We need the right half of the housing round a switch's spring mechanism, 10,000 a year, for a dry cabinet; V-0. Datum: cross shaft axis; x right from the seam, y back, z up, in mm.

- Left half: at x = 0, with 2.6 holes at y -15.8 and 23, z ±26.
- First pole: at x = 16, with 3.15 holes at y -5, z ±26.5.
- M4 tie rods: (y, z) = (-11, ±41.5), (22.5, 0).
- Pinion: journal 12 on the y axis, y -21 to -17; 700 N up or down.
- Spring seats: 5 mm trunnions at y 3.1, z ±44.9, x 7.3 to 10; 142 N each.
- Shaft bush: 12.6, x 11.1 to 15.8.
- Driver: x 8 to 11. Stop its two arms, whose 6 mm end radii stand behind the shaft at radius 16, -42° at OFF and +42° at ON; 3.6 N m.
- Hood: from y = -25 forward; lugs at y -22.5 to -20.5, |z| 9.1 to 14.9.

The shell must hold a pinion, two spring seats and a shaft in line with a mirror-side partner, so I mould all the bearings into one piece of PA6-GF30 V0. The seam passes through the pinion's axis. Its bearing is then an open half bore, 12.25 mm, in a 3 mm bulkhead, and every other hole runs along x. The tool needs no slides.

Walls are 2 mm with 0.6° draft. Four cored posts carry 2.45 mm pins for the left half, and two 3 mm pegs outside locate the first pole.

The trunnion bores are 5.2 mm. A load of 142 N on 5 × 2.7 mm is 10.5 MPa, low enough for a steady load on this plastic. One hollow shoulder behind the shaft stops the driver at both ends: 3.6 N m at 16 mm is 225 N. It rises 6 mm from the wall and so covers the driver's full thickness. A ring round the 12.8 mm bush bore keeps the driver from drifting right, with 0.2 mm of play.

CAD program (CadQuery, mm):

```python
"""Mechanism shell right."""

from math import cos, radians, sin
import cadquery as cq

DRAFT = 0.6
WALL = 2
BACK = 27.5
TIES = [(-11, 41.5), (-11, -41.5), (22.5, 0)]
TIE_BORE = 4.4
TIE_BOSS = 7.6
STACK_PEGS = [(-5, 26.5), (-5, -26.5)]
STACK_PEG_D = 3
THROW = 90
HEEL = 17
CRANK_R, ANCHOR_R, DEAD_CENTRE = 16, 45, 86
PIN_BOSS = 9
TRUNNION_D = 5
TRUNNION_X = 7.3
DRIVER_X = 8
DRIVER_T = 3
LOBE_W = 12
BUSH_D = 12.6
PINION_D = 12
MECH_RIGHT = 16
JOINT = -25
BULKHEAD = -20
HOOD_TOP = 49
MECH = [(JOINT, HOOD_TOP), (-23, 53), (-12, 53), (10, 50.6), (16, 48.2), (BACK, 48)]
MECH_PEGS, POST_CORE = [(y, z) for y in (-15.8, 23) for z in (26, -26)], 11
HOOD_LUG = (-22.6, -20.4, 9, 15)
COUPLING_D = 25
INNER = MECH_RIGHT - WALL


def polar(r, angle):
    return r * cos(radians(angle)), r * sin(radians(angle))


PIN_ANGLE = DEAD_CENTRE - THROW / 2
ANCHORS = [polar(ANCHOR_R, end * DEAD_CENTRE) for end in (1, -1)]


def side(x):
    """A workplane whose axes are y and z."""
    return cq.Workplane("YZ", origin=(x, 0, 0))


def and_below(points):
    """Completes an upper half."""
    return [(u, -v) for u, v in points] + points[::-1]


def room(points):
    """The space inside an outline, its walls drawn in by the draft."""
    return (
        side(0)
        .polyline(and_below(points))
        .close()
        .offset2D(-WALL - 0.1, "intersection")
        .extrude(INNER, taper=DRAFT)
    )


def stops(width):
    """Shoulders that wrap the ends of two arms of this width at OFF and at ON."""
    sketch = (
        cq.Sketch()
        .polygon([(0, 0), polar(ANCHOR_R, -PIN_ANGLE), polar(ANCHOR_R, PIN_ANGLE), (0, 0)])
        .circle(CRANK_R + PIN_BOSS / 2 - 0.8, mode="i")
        .circle(COUPLING_D / 2 + 1, mode="s")
    )
    for angle in (PIN_ANGLE, -PIN_ANGLE):
        sketch = (
            sketch.push([polar(CRANK_R / 2, angle)])
            .slot(CRANK_R, width, angle, mode="s")
            .reset()
        )
    return sketch.clean().vertices("<X or >Y or <Y").fillet(0.5).reset()


outline = and_below(MECH)
profile = cq.Sketch().polygon(outline + outline[:1]).vertices("not <X").fillet(1.5).reset()
shell = side(INNER).placeSketch(profile).extrude(-INNER, taper=DRAFT)
shell = shell.union(side(INNER).placeSketch(profile).extrude(WALL))

# the room, as two convex spaces, open at the joint and parted by the bulkhead
space = room(MECH[:4] + [(BACK, 43.6)]).union(room([(-7, 48.6), (BACK, 48)]))
opening = (
    side(0)
    .center((JOINT - 1 + BULKHEAD + 2) / 2, 0)
    .rect(BULKHEAD + 2 - JOINT + 1, 2 * (HOOD_TOP - WALL))
    .extrude(INNER, taper=DRAFT)
)
bulkhead = (
    side(0)
    .center((BULKHEAD - HEEL) / 2, 0)
    .rect(-HEEL - BULKHEAD, 120)
    .extrude(INNER, taper=-DRAFT)
)
shell = shell.cut(space.union(opening).cut(bulkhead))

shell = shell.union(side(INNER).pushPoints(TIES).circle(TIE_BOSS / 2).extrude(-INNER, taper=DRAFT))
shell = shell.union(side(INNER).pushPoints(MECH_PEGS).circle(3).extrude(-INNER, taper=DRAFT))

# bearings of the spring seats
shell = shell.union(
    side(INNER).pushPoints(ANCHORS).circle((TRUNNION_D + 4.4) / 2).extrude(TRUNNION_X - INNER, taper=DRAFT)
)
shell = shell.cut(side(TRUNNION_X).pushPoints(ANCHORS).circle((TRUNNION_D + 0.2) / 2).extrude(3))

shell = shell.cut(
    cq.Workplane("XZ", origin=(0, BULKHEAD - 1, 0)).circle((PINION_D + 0.25) / 2).extrude(-5)
)

y0, y1, z0, z1 = HOOD_LUG
shell = shell.cut(
    side(MECH_RIGHT)
    .pushPoints([((y0 + y1) / 2, (z0 + z1) / 2), ((y0 + y1) / 2, -(z0 + z1) / 2)])
    .rect(y1 - y0, z1 - z0)
    .extrude(-WALL)
)

shell = shell.cut(
    side(MECH_RIGHT).pushPoints(TIES).circle(TIE_BORE / 2).extrude(-MECH_RIGHT, taper=-DRAFT)
)

# the posts are cored
shell = shell.cut(side(MECH_RIGHT).pushPoints(MECH_PEGS).circle(1.5).extrude(-POST_CORE, taper=DRAFT))

# stop for the driver
width = LOBE_W - 0.5
stop = side(INNER).placeSketch(stops(width)).extrude(DRIVER_X - INNER, taper=DRAFT)
core = cq.Sketch().rect(CRANK_R + 1.2, 2 * (7.4 - width / 2)).vertices().fillet(1.2).reset()
coring = (
    cq.Workplane("YZ", origin=(INNER, (CRANK_R + 1.2) / 2, 0))
    .placeSketch(core)
    .extrude(DRIVER_X - INNER, taper=-DRAFT)
)
shell = shell.union(stop.cut(coring))

# bearing of the shaft's bush, and thrust ring for the driver
shell = shell.union(
    side(INNER).circle((BUSH_D + 4) / 2).extrude(DRIVER_X + DRIVER_T + 0.2 - INNER, taper=DRAFT)
)
shell = shell.cut(side(MECH_RIGHT).circle((BUSH_D + 0.2) / 2).extrude(-5))

shell = shell.union(side(0).pushPoints(MECH_PEGS).circle(2.45 / 2).extrude(-3, taper=DRAFT))
shell = shell.union(side(MECH_RIGHT).pushPoints(STACK_PEGS).circle(STACK_PEG_D / 2).extrude(WALL - 0.2))

result = shell
```
